Seal the mouth of a busbar housing along one side of the bar stack, against dust and splashes. Datum: the stack's side face, and the plane of the housing's end.

- The housing's 4 mm wall lies against the stack and stops 2.5 mm inside the end plane. A sealant groove comes out of it 2.5 mm from the stack.
- An earthed plate, 3 mm thick, lies on the outside of the end plane. Its edge stops 1.75 mm from the stack, and two screws near its ends press it home.
- Covers above and below stand 238 mm apart.
- The outer bar turns away over the plate. Its centreline corner is 9 mm outside the end plane; a 2 mm bar turns at 38.8° with 7 mm inside radius, and the live one on the other side slightly less.

On a riser the part should also stop a live bar from sliding, about 40 N each from two bars. Bars run at 80 °C. 4,000 a year.

Everything here is constant over the height, so one extruded EPDM profile, cut to length, does it. At 239 mm it sits tight between the covers.

A slot 2.6 mm wide and 4.25 mm deep grips the 3 mm plate, so the seal goes on with it and needs no fixing of its own. The rubber also covers the plate's cut edge and fills the 1.75 mm to the stack.

Towards the housing a round bead, 2.4 mm across, meets the wall's end 2.5 mm from the stack, over the groove's mouth. It is squeezed by 0.6 mm. A narrow bead needs little force, which suits a plate held by two screws only.

Outward the profile becomes a nose 6 mm wide under the bend, sloped at 38.8° with a 7 mm radius at the knee. The live bar's flatter bend lands on it after a short travel and is stopped there.

The part in CadQuery (millimetres):

```python
"""Mouth seal. Lies on the stack at x = 0 and grips the edge of a side plate's flange, whose back is at y = 0."""

from math import atan2, degrees, radians, tan
import cadquery as cq

HEIGHT = 294
LENGTH = 830
WALL = 3
EDGE_R = 0.5
SEAM_X = 2.5
END_GAP = 2.5  # channels and middle rails stop short of the side plates, to take the mouth seals
SEAL_W, SEAL_JAW, SEAL_BEAD_R = 6, 1.5, 1.2  # mouth seal
SEAL_SQUEEZE, SEAL_GRIP = 0.6, 0.4  # of its bead on the webs, of its slot on the flange
BLOCK_H = 25
PLATE_T = 3
PLATE_GAP = 85  # between the two plates of an end
PLATE_FLANGE = 32.5  # presses the mouth seal on the ends of the webs
BAR_T = 4
EARTH_T = 2
FAN_START, FAN_RUN, FAN_R = LENGTH / 2 + 9, 32, 8
TONGUE_PITCH, FIRST_TONGUE_X, EARTH_TONGUE_X = 17.5, -31, 36
FILM = 0.5  # two layers of 0.25
LINER_T = 0.5
POLES = ["L1", "L2", "L3", "N"]
WRAPPED_T = BAR_T + 2 * FILM
STACK = LINER_T + len(POLES) * WRAPPED_T + EARTH_T
WEB_X = STACK / 2
COVER_BACK = BLOCK_H + WALL  # the face that the side flanges lie on
SEAL_L = HEIGHT - 2 * COVER_BACK + 1  # tight between the covers
PLATE_X = PLATE_GAP / 2 + PLATE_T
BODY_X = {pole: -STACK / 2 + LINER_T + (i + 0.5) * WRAPPED_T for i, pole in enumerate(POLES)}
BODY_X["Earth"] = (STACK - EARTH_T) / 2
TONGUE_X = {pole: FIRST_TONGUE_X + i * TONGUE_PITCH for i, pole in enumerate(POLES)}
TONGUE_X["Earth"] = EARTH_TONGUE_X
OFFSET = {pole: TONGUE_X[pole] - BODY_X[pole] for pole in BODY_X}


def fan_angle(pole):
    return degrees(atan2(abs(OFFSET[pole]), FAN_RUN))


# Its bead seals on the ends of the webs; its nose backs the outer bar's bend and stops it lengthwise
slope, inner_r = radians(fan_angle("Earth")), FAN_R - EARTH_T / 2
knee = (0, LENGTH / 2 - FAN_START + EARTH_T / 2 * tan(slope / 2))
seal = (
    cq.Workplane("XY", origin=(0, 0, -SEAL_L / 2))
    .polyline([(0, SEAL_JAW), knee, (-SEAL_W, knee[1] - SEAL_W / tan(slope)), (-SEAL_W, SEAL_JAW)])
    .close()
    .extrude(SEAL_L)
    .edges("|Z")
    .edges(cq.selectors.NearestToPointSelector((knee[0], knee[1], 0)))
    .fillet(inner_r)
    .edges("|Z")
    .edges("<X")
    .fillet(EDGE_R)
)
seal = seal.cut(
    cq.Workplane("XY", origin=(0, 0, -SEAL_L / 2))
    .center(WEB_X + PLATE_FLANGE - PLATE_X - SEAL_W / 2, -PLATE_T / 2)
    .rect(SEAL_W, PLATE_T - SEAL_GRIP)
    .extrude(SEAL_L)
)
seal = seal.union(
    cq.Workplane("XY", origin=(0, 0, -SEAL_L / 2))
    .center(-SEAM_X, END_GAP + SEAL_SQUEEZE - SEAL_BEAD_R)
    .circle(SEAL_BEAD_R)
    .extrude(SEAL_L)
)

result = seal
```
